- Job: carries the reversing radar and two rear lamps at the tail of a mining haul truck.
- Datum: centre of the rearward face that the radar sits on, on the truck's centre line.
- Radar: 150 wide, 120 high, 1.4 kg, on one M12 stud 12 long, at the datum.
- Lamps: 140 round, 0.5 kg each, on M8 studs 8 long, 220 to the left and right of the datum.
- Leads: from the front to the tips of the studs; one 7 thick at the radar, two 7 thick at the left lamp, 4 to either side of its stud's axis, and one 7 thick at the right lamp, 4 inward of the axis.
- Support: two upright brackets 12 thick and 140 high meet the front face, their inner sides 120 from the centre line.
- Environment: dust, stones, washing and constant shaking.
- Number: 40 a year.

The plate has to hold three light units in line, give their studs a thread and let their leads reach them. It is cut from 12 mm S355 and drilled, with one M12 hole in the middle and an M8 hole at 220 on each side. The thickness comes from the radar: its 12 mm stud then engages over its full length, one diameter, without a nut behind.

At 620 × 170 the plate reaches 20 past the lamps at the ends and 15 above and below them, so no lens rim stands out to be knocked. The corners are rounded to 20. Each lamp stud sits 88 outside its bracket, a short overhang for half a kilogram. The plate is welded to the two bracket ends, and all three holes stay clear of those welds.

Both lamp holes have a counterbore 16 wide and 4 deep from the front face. Plain holes would shut out the lamps' leads: the 8 mm studs end 4 short of the front face, and two leads side by side take 15 where the hole is only 8 wide. The counterbore leaves 8 of thread, the stud's full length.

The part in build123d (millimetres):

```python
"""Tail plate. The origin is the centre of the front face, which meets the brackets; z points to the rear, so the brief's datum lies at z = 12."""

from math import acos, sin, tan
from build123d import *

def eased(corners, closed):
    """Lines and arcs through corners (point, radius), inside a BuildLine."""
    count, runs = len(corners), []
    for k, (p, r) in enumerate(corners):
        if not r or not closed and k in (0, count - 1):
            runs.append((p, None, p))
            continue
        back, on = (corners[k - 1][0] - p).normalized(), (corners[(k + 1) % count][0] - p).normalized()
        half = acos(back.dot(on)) / 2
        runs.append((p + back * (r / tan(half)), p + (back + on).normalized() * (r / sin(half) - r), p + on * (r / tan(half))))
    for k, (start, middle, end) in enumerate(runs):
        if middle is not None:
            ThreePointArc(start, middle, end)
        if (closed or k < count - 1) and (runs[(k + 1) % count][0] - end).length > 1e-4:
            Line(end, runs[(k + 1) % count][0])


def outline(*corners):
    """A closed sketch through corners (u, v) or (u, v, radius)."""
    if sum(a[0] * b[1] - a[1] * b[0] for a, b in zip(corners, corners[1:] + corners[:1])) < 0:
        corners = corners[::-1]
    with BuildSketch() as sketch:
        with BuildLine():
            eased([(Vector(*c[:2]), c[2] if len(c) > 2 else 0) for c in corners], True)
        make_face()
    return sketch.sketch


def oblong(u0, u1, v0, v1, r=0):
    return outline((u0, v0, r), (u1, v0, r), (u1, v1, r), (u0, v1, r))


TAIL_PLATE_T = 12
TAIL_LAMP_X = 220
LEAD_BORE_D, LEAD_BORE_DEPTH = 16, 4  # lets the leads reach the tips of the lamps' studs
t = TAIL_PLATE_T
sketch = oblong(-310, 310, -85, 85, 20)
holes = [(0, 0, 12), (-TAIL_LAMP_X, 0, 8), (TAIL_LAMP_X, 0, 8)]
windows = ()
within = None

with BuildPart() as part:
    with BuildSketch():
        add(sketch)
        if within:
            add(within, mode=Mode.INTERSECT)
        for u, v, d in holes:
            with Locations((u, v)):
                Circle(d / 2, mode=Mode.SUBTRACT)
        if windows:
            add(list(windows), mode=Mode.SUBTRACT)
    extrude(amount=t)
    with Locations((-TAIL_LAMP_X, 0, 0), (TAIL_LAMP_X, 0, 0)):
        Cylinder(LEAD_BORE_D / 2, LEAD_BORE_DEPTH, align=(Align.CENTER, Align.CENTER, Align.MIN), mode=Mode.SUBTRACT)

result = part.part
```
